Sideways forces on a shuttle's live rear axle go to the frame through one slanting rod. At each end the rod meets a steel eye, 40 mm in outside diameter and 40 mm wide, that holds a rubber-like bush; the eye axes are parallel, square to the rod and 701.2 mm apart. The axle carries 750 kg and may corner at 1 g. Since the rod lies about 30° off the crosswise direction, it sees 8.5 kN in push and pull. It works in road spray and stones as the axle moves 49 mm up and down. Ten vehicles a year need one each.

A rod between two bushed eyes carries only push and pull, so a straight round tube suits it. I choose S355, 30 mm in diameter with a 3 mm wall.

The area is 254 mm², so 8.5 kN makes 33 MPa. Buckling is the other risk: with I = 23,500 mm⁴ and 701 mm between pins, π²EI/L² is 99 kN, over eleven times the load. A lighter tube would carry it too; the 3 mm wall is there for easy welding and for stone knocks.

The tube is sawn and both ends are notched to a 40 mm diameter, square to the rod, so they wrap the eyes and the weld gap stays even. On the centreline the metal runs 661.2 mm from eye to eye. The 30 mm tube leaves 5 mm of each eye's width free on either side, where the weld can sit. There are no holes to let water in.

CAD program (build123d, mm):

```python
"""Lateral rod."""

from build123d import *

AXLE_X = 910
POST = (40, 40, 2)
HALF = POST[0] / 2
BULKHEAD_X = 500
PIVOT_H = 35
EYE_D = 40
LEG_WALL = 3
LINK_D = 30
LATERAL_Y = 350
X, Y, Z = Vector(1, 0, 0), Vector(0, 1, 0), Vector(0, 0, 1)
END = Plane.YZ


def at(origin, z=Z, x=None):
    """A place: the piece's origin and the ways that its z and x point."""
    z = Vector(z).normalized()
    x = Vector(x) if x is not None else (X if abs(z.X) < 0.9 else Y)
    return Plane(Vector(origin), x_dir=x - z * x.dot(z), z_dir=z).location


def link_notches(length):
    return [(EYE_D, Vector(), Z), (EYE_D, X * length, Z)]


LATERAL_RUN = Vector(AXLE_X - BULKHEAD_X, -2 * LATERAL_Y)  # from the post on the frame to the arm on the axle
LATERAL_L = LATERAL_RUN.length - 2 * (HALF + PIVOT_H)
d = LINK_D
wall = LEG_WALL
start = 0
end = LATERAL_L
notches = link_notches(LATERAL_L)

with BuildPart() as tube:
    with BuildSketch(END.offset(start)):
        Circle(d / 2)
        Circle(d / 2 - wall, mode=Mode.SUBTRACT)
    extrude(amount=end - start)
    for notch, point, axis in notches:
        with Locations(at(point, axis)):
            Cylinder(notch / 2, 3 * notch, rotation=(0, 0, 180 * (point.X < 1)), mode=Mode.SUBTRACT)

result = tube.part
```
